Bearing for the front caster's upright stem on a robotic mower. The stem swivels all day and drops when the nose is lifted, which stops the blades. Datum: the flat seat under the chassis, on the stem's axis; heights in mm.

- Stem: ground stainless steel, 9.96. Its 16 mm collar carries the nose at -5.5, and a clip on it stands at +25.5.
- The stem must be able to drop by at least 7.
- Above the seat is a closed dome, 19.2 across at its mouth, narrowing by half a degree a side. Everything goes in from below.
- The seat's recess is 21.6 wide and 73.6 long, with screw bosses 26 to each side.
- Worst load: the caster caught on a step, 86 N sideways at -51.5.
- Grit, rain, no regreasing.
- 60,000 a year.

The stem both turns and slides, so a plain sleeve does what a ball bearing can't. Acetal runs dry on ground steel and hardly swells in the wet. It is moulded, with a flange for two 3.5 mm screws from below.

It runs from -5.5 to +17.5. That is 23 mm of guide, and leaves the stem 8 mm to drop before its clip lands. A caster caught on a step loads the lower end with 86 x 69 / 23 = 258 N. The bore's flare lets the stem lean by 0.85 degrees, 0.35 more than the wall, so it bears on the rim first. Once the rim has given 0.03 mm, the stem lies on a patch of about 5 x 5 mm: 258 / (5 x 5) = 10 MPa on average, and at the rim itself 0.03 / 2.45 x 2800 = 34 MPa. Acetal yields at about 65, so it stands this.

The bore is 10.1 mm in the middle and opens by half a degree toward both ends, so two core pins can draw out of it. The tube is 15.2 mm outside. Six ribs reach to within 0.15 mm of the dome and centre the sleeve in it. The flange's ends are cut flat, which leaves room for the stub of the gate.

The part in build123d (millimetres):

```python
"""Caster sleeve. The stem's bearing. Its ribs centre it in the chassis's dome.
z = 0 is the lawn; the seat, from which the brief counts its heights, is at z = 86.5."""

import math
from build123d import *

SLEEVE_BORE, SLEEVE_D, SLEEVE_Z, SLEEVE_FLANGE, SLEEVE_W = 10.1, 15.2, (81, 104), (83.5, 86.5), 21
SLEEVE_SCREWS = [(0, -26), (0, 26)]
DOME_BORE = 19.2
SLEEVE_END = SLEEVE_SCREWS[1][1] + SLEEVE_W / 2 - 1  # flats on the flange's ends leave room for its gate's vestige
MEDIUM = (3.5, 6.6, 2.9, 2.8, 4, 7.5)


def tan(degrees):
    return math.tan(math.radians(degrees))


def rectangle(x0, x1, y0, y1, r=0):
    return [(x0, y0, r), (x1, y0, r), (x1, y1, r), (x0, y1, r)]


def centred(length, width, r=0, at=(0, 0)):
    return rectangle(at[0] - length / 2, at[0] + length / 2, at[1] - width / 2, at[1] + width / 2, r)


def outline(corners, inset=0.0, z=0.0):
    """A closed wire of lines and corner arcs, moved inward by inset."""
    spots = [Vector(c[0], c[1], z) for c in corners]
    hand = math.copysign(1, sum(a.cross(b).Z for a, b in zip(spots, spots[1:] + spots[:1])))
    bends = []
    for k, corner in enumerate(corners):
        come, go = (spots[k] - spots[k - 1]).normalized(), (spots[(k + 1) % len(spots)] - spots[k]).normalized()
        turn = math.atan2(come.cross(go).Z, come.dot(go))
        tip = spots[k] + Vector(0, 0, hand).cross(come + go) * (inset / (1 + come.dot(go)))
        if len(corner) > 2 and corner[2]:
            r = max(corner[2] - inset * hand * math.copysign(1, turn), 0.3)
            leg = r * math.tan(abs(turn) / 2)
            bends.append((tip - come * leg, tip + (go - come).normalized() * r * (1 / math.cos(turn / 2) - 1), tip + go * leg))
        else:
            bends.append((tip,))
    edges = []
    for bend, following in zip(bends, bends[1:] + bends[:1]):
        edges += [Edge.make_three_point_arc(*bend)] if len(bend) > 1 else []
        edges.append(Edge.make_line(bend[-1], following[0]))
    return Wire(edges)


def sketch(corners, z=0.0, inset=0.0, on=Plane.XY):
    """An outline as a face to extrude, z above its plane."""
    face = Face(on * outline(corners, inset, z))
    return face if face.normal_at().dot(on.z_dir) > 0 else -face


def prism(corners, z0, z1, draft=0.0, inset=0.0, on=Plane.XY):
    """An outline extruded from z0 to z1, narrowing on its way by the draft angle."""
    if not draft:
        return Solid.extrude(Face(on * outline(corners, inset, z0)), on.z_dir * (z1 - z0))
    return Solid.make_loft([on * outline(corners, inset, z0), on * outline(corners, inset + abs(z1 - z0) * tan(draft), z1)], ruled=True)


def peg(at, d, z0, z1, draft=0.0, on=Plane.XY):
    """A round boss or core pin of diameter d at z0, narrowing toward z1 by the draft angle."""
    foot = Plane(on.from_local_coords((at[0], at[1], z0)), x_dir=on.x_dir, z_dir=on.z_dir * math.copysign(1, z1 - z0))
    if not draft:
        return Solid.make_cylinder(d / 2, abs(z1 - z0), foot)
    return Solid.make_cone(d / 2, d / 2 - abs(z1 - z0) * tan(draft), abs(z1 - z0), foot)


def link(a, b, width):
    """The outline of a bar with round ends at a and b."""
    along = (Vector(b) - Vector(a)).normalized() * (width / 2)
    across = Vector(-along.Y, along.X)
    return [(p.X, p.Y, width / 2 - 0.1)
            for p in (Vector(a) - along - across, Vector(b) + along - across, Vector(b) + along + across, Vector(a) - along + across)]


def about_z(shape, count, start=0):
    return [shape.rotate(Axis.Z, start + 360 * k / count) for k in range(count)]


(z0, z1), (under, seat) = SLEEVE_Z, SLEEVE_FLANGE
with BuildPart() as sleeve:
    extrude(sketch(link(*SLEEVE_SCREWS, SLEEVE_W), under), seat - under)
    extrude(sketch(centred(2 * SLEEVE_W, 2 * SLEEVE_END), under), seat - under, mode=Mode.INTERSECT)
    add([peg((0, 0), SLEEVE_D, seat, z1, 0.5), peg((0, 0), SLEEVE_D, under, z0)])
    add(about_z(prism(rectangle(SLEEVE_D / 2 - 1, DOME_BORE / 2 - 0.15, -0.8, 0.8), seat, z1, 0.5), 6))
    add([peg((0, 0), SLEEVE_BORE, (z0 + z1) / 2, z, -0.5) for z in SLEEVE_Z], mode=Mode.SUBTRACT)
    with Locations(*[(*at, seat) for at in SLEEVE_SCREWS]):
        Hole(MEDIUM[4] / 2)

result = sleeve.part
```
